This is the floor half of a drone's body cover, 500 a year. All positions are from the crossing of the arm axes, z up, nose +y.

The deck shell meets it at z = 0: outline corners (±126, ±18), (±81, ±85), (±43, ±107), M3 threads from z 0 to 4 at (±24, ±96) and (±108, ±27). A load plate's underside lies at z −18, with M4 threads above it at (±72, ±72.6). M3 heads under it at (±49.9, ±64.4), (±27.4, ±77.4) and (±38.8, ±97.1) must stay reachable.

Through the floor pass leg heads 52 × 36 at x ±88, Ø6 posts at (±57.5, ±52) and wiring in the middle. A 118 × 192 belly cover closes the middle, with M3 screws at (±36, ±76).

Ø25 arms leave along ±x. Four arms with Ø38 collars, hinged at (±50, ±86.6), swing from 60° to parallel with x. Their fixed sockets have round noses, Ø34.2 cut to 30 high, that reach out through the wall. Each collar is 18 long, starts 28 from its hinge and runs 9 further out to free the arm, then home again to hold it folded. A tail lamp, flange 25 × 20 × 2, stands at y −104.3, z −1.5, and its 20.5 × 15.5 window passes out through the tail wall.

Most of this part is access: arms, legs, posts, wiring and keys all pass through it. I mould it in PC-ABS with 2 mm walls, floor outside at z −22.5, and let core and cavity form the openings.

Pads rise 2.5 mm from the floor to the load plate at z −18, so the M4 screws pull on solid plastic. Eight bosses reach the seam. Their screw heads sink 2 mm into the floor, and M3 × 25 screws then end at z 4.5, through the deck's threads.

The leg heads get 53 × 37 mm openings and the posts 6.8 mm holes. Twelve 6.5 mm holes let a key reach the screws under the plate with the shell in place. A 96 × 124 mm opening serves the wiring and stays inside the belly cover's outline. Ribs at nose and tail stand 3 mm above the seam to locate the deck shell, and two more hold the lamp's flange.

The part in build123d (millimetres):

```python
"""Lower shell."""

import math
from functools import cache
from build123d import *

FIXED = (0, 3)
FOLDING = (1, 2, 4, 5)
TUBE_D = 25
CLEAR_M4 = 4.3
INSERT_D = 4
KEY_HOLE = 6.5  # lets an M3 screw and its key through
WALL, SHELL_DRAFT, SHELL_CORNER = 2, 2, 5
SHELL_PLAN = [(126, 18), (81, 85), (43, 107)]
TAIL_Y = SHELL_PLAN[-1][1]
DECK_EDGE = 3
FLOOR_Z = -22.5
BEAD, BEAD_H = 1.4, 2.4  # along the seam
CORNER_BEADS, CORNER_BEAD_D = [(123.3, 16.5), (37.5, 104.8)], 6.6
MOUTH_H, MOUTH_SIDE, MOUTH_END = 16, 17.8, (107, 46)  # the openings in which the arms swing
SHELL_BOSSES, BOSS_D, HEAD_SINK = [(24, 96), (108, 27)], 7.5, 2
FLOOR_OPENING = (96, 124)
BELLY_SCREW = (36, 76)
WINDOW = (20.5, 15.5)
WINDOW_Z = -1.5
FLANGE_T = 1.2
WINDOW_FLANGE = (25, 20)
WINDOW_Y = TAIL_Y - 2.7
SLOT_RIB_X, SLOT_RIB_T, SLOT_RIB_L, SLOT_PLAY = 10.5, 1.3, 4.5, 0.1  # ribs of both shells stand behind the window and its board
LOWER_PLATE_T = 3
FRAME_H = 30
UNDER_Z = -FRAME_H / 2 - LOWER_PLATE_T
CLAMP_X = (66, 110)
CLAMP_W = 36
CLAMP_T = 8
PILLAR_D = 8
HINGE_R, FOLD = 100, 60
NECK = 20
SOCKET_SCREWS = [(-19.3, 11), (-19.3, -15), (3.5, -15)]
NOSE_X = 33
CONE_L = 5
THREAD_PITCH = 1.5
STOP_REACH = 22
COLLAR_TURNS = 6  # these free an arm to fold, and take its collar 9 mm out along the thread
COLLAR_D = 38
COLLAR_L = 18
COLLAR_X = NOSE_X - CONE_L
POST_AT = (57.5, 52)
POST_D = 6
LAMP_T = 0.8


def polar(r, angle):
    return r * math.cos(math.radians(angle)), r * math.sin(math.radians(angle))


def four(*points):
    """The points and their mirror images in both axes."""
    return [(sx * x, sy * y) for x, y in points for sx, sy in ((1, 1), (-1, 1), (-1, -1), (1, -1))]


def all_round(quarter):
    """A whole outline from its first quarter."""
    half = quarter + [(-x, y) for x, y in reversed(quarter)]
    return half + [(-x, -y) for x, y in half]


def turned(profile):
    """A solid about z from its (radius, z) corners."""
    with BuildPart() as solid:
        with BuildSketch(Plane.XZ):
            Polygon(*profile, align=None)
        revolve(axis=Axis.Z)
    return solid.part


def drafted(sketch, z0, z1, draft):
    """The sketch, true at z0, drawn out to z1 and narrowing by the draft (widening if that is negative)."""
    face = sketch.face()
    if draft < 0:
        wide = face.outer_wire().offset_2d(abs(z1 - z0) * math.tan(math.radians(-draft)), kind=Kind.INTERSECTION)
        return drafted(Face(wide), z1, z0, -draft)
    face = Face(face.outer_wire()).moved(Pos(0, 0, z0))
    if face.normal_at().Z * (z1 - z0) < 0:
        face = -face
    return Solid.extrude_taper(face, (0, 0, z1 - z0), draft)


def rounded(width, length, radius, at=(0, 0)):
    with BuildSketch() as plan:
        with Locations(at):
            RectangleRounded(width, length, radius)
    return plan.sketch


def pin(at, d, z0, z1, draft=0.5):
    """A round boss or core pin, d across at z0 and narrowing toward z1."""
    r = d / 2 - abs(z1 - z0) * math.tan(math.radians(draft))
    return turned([(0, z0), (d / 2, z0), (r, z1), (0, z1)]).moved(Pos(*at))


def arm_place(k):
    return Rot(0, 0, 60 * k)


def fold_side(k):
    """+1 where the arm folds anticlockwise, toward its fixed neighbour."""
    return 1 if k in (2, 5) else -1


def hinge_place(k):
    return arm_place(k) * Pos(HINGE_R, 0, 0) * Rot(0 if fold_side(k) > 0 else 180, 0, 0)


def in_plan(place, x, y):
    p = (place * Pos(x, y)).position
    return p.X, p.Y


STOP_AT = tuple(a + b for a, b in zip(polar(STOP_REACH, FOLD), polar((NECK + PILLAR_D) / 2, FOLD + 90)))
PILLARS = [in_plan(hinge_place(k), *STOP_AT) for k in FOLDING]
SOCKET_HOLES = [in_plan(hinge_place(k), *at) for k in FOLDING for at in SOCKET_SCREWS]


def shell_plan(inset=0):
    with BuildSketch() as plan:
        Polygon(*all_round(SHELL_PLAN), align=None)
        if inset:
            offset(amount=-inset, kind=Kind.INTERSECTION)
        fillet(plan.vertices(), SHELL_CORNER - inset)
    return plan.sketch


@cache
def hull_body(inset=0):
    """The lower shell as a solid, or the room that lies inset inside it."""
    with BuildPart() as hull:
        add(drafted(shell_plan(inset), 0, FLOOR_Z + inset, SHELL_DRAFT))
        fillet(hull.faces().sort_by(Axis.Z)[0].edges(), DECK_EDGE - inset * 0.9)
    return hull.part


@cache
def wall_openings():
    """What the arms and the tail window take out of both shells."""
    with BuildPart() as mouth:
        # round-ended toward the tail, where the socket's nose passes
        with BuildSketch(Plane.YZ.offset(HINGE_R + 3)):
            with Locations((12, 0)):
                Rectangle(24, 2 * MOUTH_H)
            Circle(MOUTH_SIDE)
            Rectangle(100, 2 * MOUTH_H, mode=Mode.INTERSECT)
        extrude(amount=20)
    (x0, y0), (x1, y1) = SHELL_PLAN[:2]
    along = Vector(x1 - x0, y0 - y1).normalized()
    with BuildPart() as sweep:
        # along the slanted wall, where the folded arm lies
        with BuildSketch(Plane((MOUTH_END[0], -MOUTH_END[1], 0), x_dir=along, z_dir=(-along.Y, along.X, 0))):
            with Locations((30, 0)):
                RectangleRounded(60, 2 * MOUTH_H, MOUTH_H - 4)
        extrude(amount=6, both=True)
    with BuildPart() as collar:
        # room for the collar of a folded arm, wherever it stands on its thread
        with BuildSketch(Plane.YZ.offset(COLLAR_X - 0.5)):
            with Locations((-1, 0)):
                SlotOverall(COLLAR_D + 3, COLLAR_D + 1)
        extrude(amount=COLLAR_L + COLLAR_TURNS * THREAD_PITCH + 1)
    corner = mouth.part.moved(arm_place(5)) + sweep.part + collar.part.moved(hinge_place(5) * Rot(0, 0, FOLD))
    corners = [corner, corner.mirror(Plane.YZ), corner.mirror(Plane.XZ), corner.moved(Rot(0, 0, 180))]
    with BuildPart() as others:
        for k in FIXED:
            with Locations(arm_place(k) * Pos(SHELL_PLAN[0][0] - 1, 0, 0)):
                Cylinder(TUBE_D / 2 + 0.4, 10, rotation=(0, 90, 0))
        with BuildSketch(Plane.XZ.offset(TAIL_Y - 4)):
            side = WINDOW[0] / 2 + 0.15
            top, bottom = WINDOW_Z + WINDOW[1] / 2 + 0.15, WINDOW_Z - WINDOW[1] / 2 - 0.15
            Polygon((side, bottom), (side + 0.15, 0), (side, top), (-side, top), (-side - 0.15, 0), (-side, bottom), align=None)
            fillet([v for v in vertices() if abs(v.Y) > 1], 2)
        extrude(amount=8)
    return [*corners, *others.solids()]


def corner_beads(end):
    """The upright beads on the corners beside the fixed arms, the nose and the tail, from the seam to the height end."""
    with BuildPart() as bead:
        add(pin((0, 0), CORNER_BEAD_D, 0, end, SHELL_DRAFT))
        fillet(bead.faces().sort_by(Axis.Z)[-1 if end > 0 else 0].edges(), 2)
    return [bead.part.moved(Pos(*at)) for at in four(*CORNER_BEADS)]


def window_ribs(end):
    """Two ribs from the floor or the deck at the height end to the seam; with the tail wall they make a slot for the window's flange and board."""
    side = math.copysign(1, end)
    back, edge = FLANGE_T + LAMP_T + SLOT_PLAY - WINDOW_Y, WINDOW_Z + side * (WINDOW_FLANGE[1] / 2 + 0.3)
    with BuildPart() as rib:
        with BuildSketch(Plane.YZ):
            Polygon((1.3 - TAIL_Y, end), (1.3 - TAIL_Y, edge), (back, edge), (back + 0.1, side * 1.5), (back + 0.9, side * 0.3),
                    (back + SLOT_RIB_L - 2, side * 0.3), (back + SLOT_RIB_L, end), align=None)
        extrude(amount=SLOT_RIB_T, both=True)
        add(drafted(rounded(SLOT_RIB_T, 20, 0.3, (0, back)), end, 0, 0.5), mode=Mode.INTERSECT)
    return [rib.part.moved(Pos(x, 0, 0)) for x in (SLOT_RIB_X, -SLOT_RIB_X)]


def floor_holes():
    sunk = [pin(at, 3.7, FLOOR_Z, 0) + pin(at, 6.3, FLOOR_Z, FLOOR_Z + HEAD_SINK) for at in four(*SHELL_BOSSES)]
    return sunk + [pin(at, CLEAR_M4 + 0.2, FLOOR_Z, UNDER_Z) for at in PILLARS] + [pin(at, INSERT_D, FLOOR_Z, UNDER_Z, 0) for at in four(BELLY_SCREW)]


@cache
def make_lower_shell():
    floor = FLOOR_Z + WALL
    with BuildPart() as shell:
        add(hull_body())
        add(drafted(shell_plan(-BEAD), 0, -BEAD_H, 15))
        add(corner_beads(FLOOR_Z + 0.5))
        add(hull_body(WALL), mode=Mode.SUBTRACT)
        add([pin(at, BOSS_D, 0, floor - 1, -0.5) for at in four(*SHELL_BOSSES)])
        add([pin(at, BOSS_D + 2.5, floor + HEAD_SINK, floor - 1, -2) for at in four(*SHELL_BOSSES)])
        for d, points in ((PILLAR_D + 1, PILLARS), (BOSS_D + 0.5, four(BELLY_SCREW))):  # pads under the load plate
            add([pin(at, d, UNDER_Z, floor - 1, -2) for at in points])
        for x, y in four((16, TAIL_Y - WALL - 1.7)):  # ribs whose tips locate the upper shell
            add(drafted(rounded(1.5, 3.2, 0.4, (x, y)), floor - 1, 3, 0.5))
            add(drafted(rounded(1.3, 3, 0.4, (x, y + math.copysign(1, y))), 0, floor - 1, 0.5))
        add(window_ribs(floor - 0.5))
        add(wall_openings(), mode=Mode.SUBTRACT)
        with BuildSketch(Plane.XY.offset(FLOOR_Z)):
            RectangleRounded(*FLOOR_OPENING, 10)
            with Locations((sum(CLAMP_X) / 2, 0), (-sum(CLAMP_X) / 2, 0)):  # for the leg mounts' heads
                RectangleRounded(CLAMP_X[1] - CLAMP_X[0] + CLAMP_T + 1, CLAMP_W + 1, 1)
            with Locations(*four(POST_AT)):
                Circle(POST_D / 2 + 0.4)
            with Locations(*SOCKET_HOLES):  # a folding arm is unscrewed with this shell in place
                Circle(KEY_HOLE / 2)
        extrude(amount=WALL, mode=Mode.SUBTRACT)
        add(floor_holes(), mode=Mode.SUBTRACT)
    return shell.part


result = make_lower_shell()
```
